- Needed: a target on a gantry beam that tells two inductive sensors on the passing carriage that the end of travel is near.
- Heights are from the beam's underside, distances from its front face.
- Both sensors are 8 mm in diameter and look down. Their axes are 32 mm out and their faces 83.5 mm up. They detect steel within 3 mm.
- Once tripped, a sensor must stay tripped for the next 287 mm of travel.
- A third sensor passes 12 mm out with its face 89.5 mm up. It must not respond.
- The carriage's upright ram passes 48 mm out. The target must stay clear of it.
- The beam's face is flat from 12 to 88 mm up. It has three M5 threads in a row, 120 mm apart and 64 mm up.
- No working load, only the odd knock. Indoors.
- 100 a year.

The sensors need an unbroken steel surface under them, held from a vertical face. One angle does both: 3 mm DC01, laser-cut, bent once and painted.

Its top lies 82 mm up. That is 1.5 mm below the two sensors, half their range, and 7.5 mm below the third, which therefore ignores it.

The ledge reaches 40 mm out. The sensors' outer edge is at 36 mm, so 4 mm remain for misalignment. The ram passes 8 mm beyond the ledge. The ledge is 300 mm long, which leaves 13 mm beyond the 287 mm of travel.

The leg hangs 28 mm down, on the flat part of the beam's face. Three 5.5 mm holes sit 18 mm below the top. They end about 9 mm short of the bend, so bending does not pull them oval, and the readable surface has no holes in it.

The model, in build123d:

```python
"""Near flag. The origin is on the beam's front face, 82 mm above its underside: z = 0 is the ledge's top, and the ledge reaches out toward -y."""

from build123d import *

BACK = (0, 1, 0)
ON = (Align.CENTER, Align.CENTER, Align.MIN)
CLEAR = {4: 4.5, 5: 5.5, 6: 6.6, 8: 9, 16: 17.5}
FLAG_L, FLAG_DOWN, FLAG_T = 300, 28, 3
FLAG_OUT = (40, 20)
FLAG_SCREWS = [(x, -FLAG_T, -18) for x in (-120, 0, 120)]


def facing(points, way):
    """A place at each point, with z along way."""
    return [Location(Plane(origin=point, z_dir=way)) for point in points]


def drilled(points, way, d, depth):
    with Locations(*facing(points, way)):
        Cylinder(d / 2, depth, align=ON, mode=Mode.SUBTRACT)


def bent_section(points, t):
    """Sheet of thickness t along a middle line, bent at each corner with an inside radius of t."""
    with BuildSketch() as section:
        with BuildLine():
            FilletPolyline(*points, radius=1.5 * t)
        trace(line_width=t)
    return section.sketch


NEAR_FLAG_LINE, FAR_FLAG_LINE = ([(-FLAG_T / 2, -FLAG_DOWN), (-FLAG_T / 2, -FLAG_T / 2), (-out, -FLAG_T / 2)] for out in FLAG_OUT)
line = NEAR_FLAG_LINE

with BuildPart() as flag:
    extrude(Plane.YZ * bent_section(line, FLAG_T), FLAG_L / 2, both=True)
    drilled(FLAG_SCREWS, BACK, CLEAR[5], FLAG_T)

result = flag.part
```
